The moving plate of a coin cell press, 300 a year, guides a die block along two 20 mm columns, but the crimping force bypasses it through a central load cell, and it resists the lifting nut's 14 N m. From the middle of its underside, x right, y rearward, bushes with 26 mm bodies 17 long sit at x ±68; a flange below has a 37 mm rim 3 high and four M5 screws on a 46 mm circle, at 45 degrees to x; and the 32 mm load cell enters from below, its lead leaving at height 7, 15 degrees from x, through a 4.6 mm gland. The die block floats at height 18 on 8 mm pins at x ±44, held by M5 shoulder screws at x ±45, y ±25, with a switch rod's M5 stud under the rear left one; the guard leaves 220 x 135 mm, and electrolyte drips.

Alignment is this plate's task, not strength. The nut's torque puts only 14 / 0.136 = 103 N on each column, so C45 is ample.

It is 17 mm thick, the length of the bush bodies, and stays 1 mm clear of the die block. All the force therefore goes through the load cell, which stands in a 32.2 mm hole.

Its 196 x 70 mm outline leaves 17 mm outside the bush seats. The M5 holes go right through, so the one at x -45, y 25 takes a shoulder screw from above and the switch rod from below.

The lead lies in a channel 5 mm wide and 10 deep, open below, so the cell goes in with its lead attached. At 15 degrees the channel passes the bush seat with 2 mm of wall.

The plate is milled, with bush, pin and flange seats cut in one set-up, then chrome-plated against electrolyte.

CAD program (CadQuery, mm):

```python
"""Platen."""

import math
import cadquery as cq

EDGE = 0.5
COLUMN_X = 68
COLUMNS = [(-COLUMN_X, 0), (COLUMN_X, 0)]
YOKE_L, YOKE_W = 196, 70  # outline
PLATEN_T = 17
BUSH_SEAT_D = 26
RAM_PCD = 46
PILOT_D = 37
PILOT_SEAT = 3.5
LOAD_CELL_D = 32
CELL_SEAT_D = LOAD_CELL_D + 0.2
CHANNEL_W = 5
CHANNEL_H = 10
CHANNEL_ANGLE = 15
GUIDE_X = 45
GUIDE_Y = 25
BLOCK_PIN_X = 44
BLOCK_PIN_D = 8
BLOCK_PINS = [(-BLOCK_PIN_X, 0), (BLOCK_PIN_X, 0)]
GUIDES = [(sx * GUIDE_X, sy * GUIDE_Y) for sy in (-1, 1) for sx in (-1, 1)]
DOWEL_PRESS = 0.02


def ring_of(pcd, start=0):
    """Four places on a bolt circle."""
    return [(pcd / 2 * math.cos(math.radians(start + 90 * k)), pcd / 2 * math.sin(math.radians(start + 90 * k))) for k in range(4)]


platen = (
    cq.Workplane("XY")
    .slot2D(YOKE_L, YOKE_W)
    .extrude(PLATEN_T)
    .faces(">Z")
    .workplane(origin=(0, 0, 0))
    .hole(CELL_SEAT_D)
    .pushPoints(COLUMNS)
    .hole(BUSH_SEAT_D)
    .faces("<Z")
    .workplane(origin=(0, 0, 0))
    .hole(PILOT_D, PILOT_SEAT)
)
platen = platen.faces("<Z or >Z").edges().chamfer(EDGE)
platen = (
    platen.faces(">Z")
    .workplane(origin=(0, 0, 0))
    .pushPoints(ring_of(RAM_PCD, 45) + GUIDES)
    .hole(5)
    .pushPoints(BLOCK_PINS)
    .hole(BLOCK_PIN_D - DOWEL_PRESS)
)
channel = (
    cq.Workplane("XY")
    .box(YOKE_L / 2, CHANNEL_W, CHANNEL_H, centered=(False, True, False))
    .rotate((0, 0, 0), (0, 0, 1), CHANNEL_ANGLE)
)

result = platen.cut(channel)
```
